The foot of a prosthetic knee's return spring needs a pivoting seat. Datum: the axis of its 3 mm foot pin.

- **Clevis:** 13.1 mm across, with a 5 mm slot. It stands 3.5 mm above the datum, and the slot's floor lies 4.3 mm below it. The pin must stay fixed in this part and turn in the clevis.
- **Spring:** 15 mm outside, 11 mm inside, 172 N at most. Its lower end rests 8 mm above the datum.
- **Guide rod:** 4 mm steel pin on the spring's axis, held here, with its lower end 8.5 mm above the datum.
- **Guide tube:** comes down to 16.5 mm above the datum.
- **Motion:** leans up to 30° along the slot at every deep bend.
- Sweat; 1,500 a year.

At 30° of lean the spring's plate comes down towards the clevis. With its underside 6.5 mm above the pin, it still passes the clevis's edge by 0.4 mm. The plate is 1.5 mm thick, which brings the spring to its 8 mm.

Below the plate, a 4.5 mm neck and an eye milled to 4.8 mm fit the 5 mm slot. The eye's radius of 4 mm clears the slot's floor by 0.3 mm. At 172 N the neck sees only 11 MPa, so free-cutting stainless 303 is strong enough.

Above the plate, a 10.6 mm pilot centres the spring. It ends at 14 mm, 2.5 mm short of the tube, and gives the rod 5.5 mm of press fit. The foot pin is pressed into a 2.97 mm hole.

Nearly everything is round about one axis, so the piece is turned from bar; the flats and the cross hole follow.

The part in build123d (millimetres):

```python
"""Rod end. Its eye lies along X, at the origin."""

from math import radians, tan
from build123d import *

LEAD_IN = 0.4
ROD_D = 4
ROD_GRIP = 0.03
ROD_FOOT = 8.5
FOOT_D, FOOT_WIDTH, NECK_D, NECK_SLOPE = 8, 4.8, 4.5, 40  # eye of the rod end
PLATE_D, PLATE_Z, PLATE_T, PILOT_D, PILOT_H = 14.5, 6.5, 1.5, 10.6, 6  # its spring seat
PIN_D = 3
PIN_GRIP = 0.03


def foot_neck():
    """Where the neck of the rod end leaves its eye, and where it has narrowed, as (radius, z)."""
    leave = Vector(FOOT_D / 2, 0).rotate(Axis.Z, NECK_SLOPE)
    return (leave.X, leave.Y), (NECK_D / 2, leave.Y + (leave.X - NECK_D / 2) / tan(radians(NECK_SLOPE)))


seat, top, hole = PLATE_Z + PLATE_T, PLATE_Z + PLATE_T + PILOT_H, (ROD_D - ROD_GRIP) / 2
with BuildPart() as part:
    with BuildSketch(Plane.XZ):
        with BuildLine():
            TangentArc((0, -FOOT_D / 2), foot_neck()[0], tangent=(1, 0))
            Polyline(*foot_neck(), (NECK_D / 2, PLATE_Z), (PLATE_D / 2, PLATE_Z), (PLATE_D / 2, seat), (PILOT_D / 2, seat),
                     (PILOT_D / 2, top - LEAD_IN), (PILOT_D / 2 - LEAD_IN, top), (hole + LEAD_IN, top), (hole, top - LEAD_IN),
                     (hole, ROD_FOOT), (hole - 0.1, ROD_FOOT), (hole - 0.1, ROD_FOOT - 0.6), (0, ROD_FOOT - 1.3), (0, -FOOT_D / 2))
        make_face()
    revolve(axis=Axis.Z)
    with GridLocations(FOOT_WIDTH + FOOT_D, 0, 2, 1):
        Box(FOOT_D, FOOT_D, FOOT_D, mode=Mode.SUBTRACT)
    Cylinder((PIN_D - PIN_GRIP) / 2, FOOT_D, rotation=(0, 90, 0), mode=Mode.SUBTRACT)

result = part.part
```
